Design the piece that joins a ball nut to the moving gantry of an engraving router. Yearly need: 1,500.

Take the screw's axis and the seat of the nut's flange as datum. The nut's body is 24 mm in diameter and 30 long behind the flange. The flange is held by four M4 screws on a 32 mm circle, at 45 degrees to the vertical. It is 40 mm across and 10 thick, with two flats 30 mm apart, which lie level above and below the axis so that it passes under the cross member. Above lies the gantry's cross member, its flat underside 17.3 mm over the axis. It has counterbored holes for two M5 screws from above, 18 mm to each side of the axis and 22 mm behind the flange seat.

A stalled motor pushes 570 N along the screw, either way. The nut must sit square to its flange seat, or the screw will bind. The place is under the bed, dry, with some fine dust. The bench is 42 mm below the axis.

The thrust acts 17.3 mm below the joint, so the block is pushed and tipped: 570 x 17.3 = 9.9 N m. The screws lie 8 mm from the rear edge, so in the worse direction each carries 9,900 / 8 / 2 = about 620 N. That is easy for M5 in aluminium with 10.5 mm of thread.

I extrude the outline in 6063-T6 and saw it 31 mm long, which leaves 1 mm to face off down to the length of the nut's body. With the saw cuts that is only about 50 m a year, so one pressing lasts for years, but it saves milling the profile of every block. The die leaves a hole with 1.25 mm of stock a side. The 24 H7 bore and the flange's face are then cut in one holding, which makes them square.

The block is 46 mm wide, which leaves 5 mm outside the M5 hole centres, and has 5 mm of metal under the bore. The lower corners are cut away, since nothing bears there.

The model, in CadQuery:

```python
"""Y nut housing."""

import math
import cadquery as cq

PITCH = {4: 0.7, 5: 0.8}
LEAD_IN = 0.5
PLATE = 12.7
NUT_D = 24
NUT_L = 30
NUT_PCD = 32
Y_SCREW_Z = 42
CROSS_TOP = 72
BLOCK_SCREW_X = 18
HOUSING_SCREW_Y = 22
CROSS_Z = CROSS_TOP - PLATE


def tapped(points, thread, depth):
    """A blind thread is drilled two pitches deeper than it is tapped."""
    pitch = PITCH[thread]
    return points.cboreHole(thread - pitch, thread, depth, depth=depth + 2 * pitch)


NUT_SQUARE = NUT_PCD / math.sqrt(2)
NUT_TAP = 12
HOUSING_TOP = CROSS_Z - Y_SCREW_Z

housing = (
    cq.Workplane("XZ")
    .polyline([(15, -17), (23, -9), (23, HOUSING_TOP), (-23, HOUSING_TOP), (-23, -9), (-15, -17)])
    .close()
    .extrude(-NUT_L)
    .edges("|Y")
    .fillet(1)
)

# nut: a bored or reamed H7 hole with a lead-in
housing = (
    housing.faces("<Y")
    .workplane(origin=(0, 0, 0))
    .cskHole(NUT_D, NUT_D + 2 * LEAD_IN, 90)
)

# flange
housing = tapped(
    housing.faces("<Y").workplane(origin=(0, 0, 0)).rarray(NUT_SQUARE, NUT_SQUARE, 2, 2),
    4,
    NUT_TAP,
)

# cross member
housing = tapped(
    housing.faces(">Z")
    .workplane(origin=(0, HOUSING_SCREW_Y, HOUSING_TOP))
    .pushPoints([(-BLOCK_SCREW_X, 0), (BLOCK_SCREW_X, 0)]),
    5,
    10.5,
)

result = housing
```
